A ten-pole servo rotor has a core 60 mm long that carries surface magnets and passes their torque to the shaft.

- Shaft seat: 36.043 to 36.059 mm, with a keyway 4.08 mm wide whose floor is 16.5 mm from the axis.
- Magnets: ten round the core in each of two rows 30 mm long. Each is 18 mm wide, with a flat underside 31 mm from the axis.
- The rows must be 3° apart to cut cogging, preferably with one kind of piece.
- A flat ring with ten 4 mm holes on a 57 mm circle, midway between magnets, is bonded to each end.
- Torque: 28.6 N m peak. Speed: 3000 rpm.
- Low inertia is welcome.
- 12,000 cores a year.

I build the core from 120 sheets of 0.5 mm electrical steel, and 1.44 million sheets a year belong in a progressive die. It can also lock them into packs: five half-sheared pegs, 2.4 mm across, press into the sheet below. They lie on the 57 mm circle, where the end rings have holes to clear them.

Ten flats carry the magnets, with ridges 0.7 mm high between them to set their places. The flats are turned 1.5° from the key. One pack of 60 is fitted face about, which puts the two rows 3° apart with a single die.

The bore is 36 ± 0.035 mm as punched, so the packs go on warm, 0.01 to 0.09 mm tight. That fit centres them. A 4 mm tongue in the bore takes the torque: 1650 N on 1.2 × 60 mm is 23 MPa.

Ten holes of 8.5 mm lighten the core. They lie under the magnets' middles, where the flux parts to both sides, so they cost little.

CAD program (CadQuery, mm):

```python
"""Rotor lamination, drawn the other way up than in the die: its pegs point up."""

from math import cos, radians, sin
import cadquery as cq

LAMINATION = 0.5
INTERLOCK_D = 2.4
INTERLOCK_H = 0.3
INTERLOCK_GRIP = 0.02
POLES = 10
STAGGER = 3
ROTOR_SEAT_D = 36
ROTOR_KEY_W = 4
ROTOR_KEY_X = 16.7
ROTOR_INTERLOCKS = 5
ROTOR_FLAT, ROTOR_RIDGE, ROTOR_HOLE_D, ROTOR_HOLE_CIRCLE = 31, 0.7, 8.5, 49
MAGNET_W = 18
RING_HOLE_CIRCLE = 57


def polar(radius, angle):
    return radius * cos(radians(angle)), radius * sin(radians(angle))


def pattern(circle, count, first=0):
    """The places on a bolt circle."""
    return [polar(circle / 2, first + k * 360 / count) for k in range(count)]


def rotor_corners():
    """Ten flats for the magnets, half the stagger off the key, with a ridge between each two."""
    seat = MAGNET_W / 2 + 0.1
    pole = [(ROTOR_FLAT + ROTOR_RIDGE, -seat), (ROTOR_FLAT, -seat), (ROTOR_FLAT, seat), (ROTOR_FLAT + ROTOR_RIDGE, seat)]
    return [(x * c - y * s, x * s + y * c) for c, s in pattern(2, POLES, STAGGER / 2) for x, y in pole]


def rotor_interlocks():
    return pattern(RING_HOLE_CIRCLE, ROTOR_INTERLOCKS, STAGGER / 2 + 180 / POLES)


def rotor_sheet():
    """A tongue in the bore, along X, runs in the shaft's long keyway."""
    tongue = cq.Workplane("XY", origin=(ROTOR_KEY_X, 0, 0)).box(
        ROTOR_KEY_W / 2, ROTOR_KEY_W, LAMINATION, centered=(False, True, False)
    )
    return (
        cq.Workplane("XY")
        .polyline(rotor_corners())
        .close()
        .moveTo(0, 0)
        .circle(ROTOR_SEAT_D / 2)
        .pushPoints(pattern(ROTOR_HOLE_CIRCLE, POLES, STAGGER / 2))
        .circle(ROTOR_HOLE_D / 2)
        .extrude(LAMINATION)
        .union(tongue)
    )


interlocks = rotor_interlocks()

# The sheet that ends a pack is pierced at its pegs
pegs = (
    cq.Workplane("XY", origin=(0, 0, LAMINATION))
    .pushPoints(interlocks)
    .circle((INTERLOCK_D + INTERLOCK_GRIP) / 2)
    .extrude(INTERLOCK_H)
)
sockets = cq.Workplane("XY").pushPoints(interlocks).circle(INTERLOCK_D / 2).extrude(INTERLOCK_H)

result = rotor_sheet().union(pegs).cut(sockets)
```
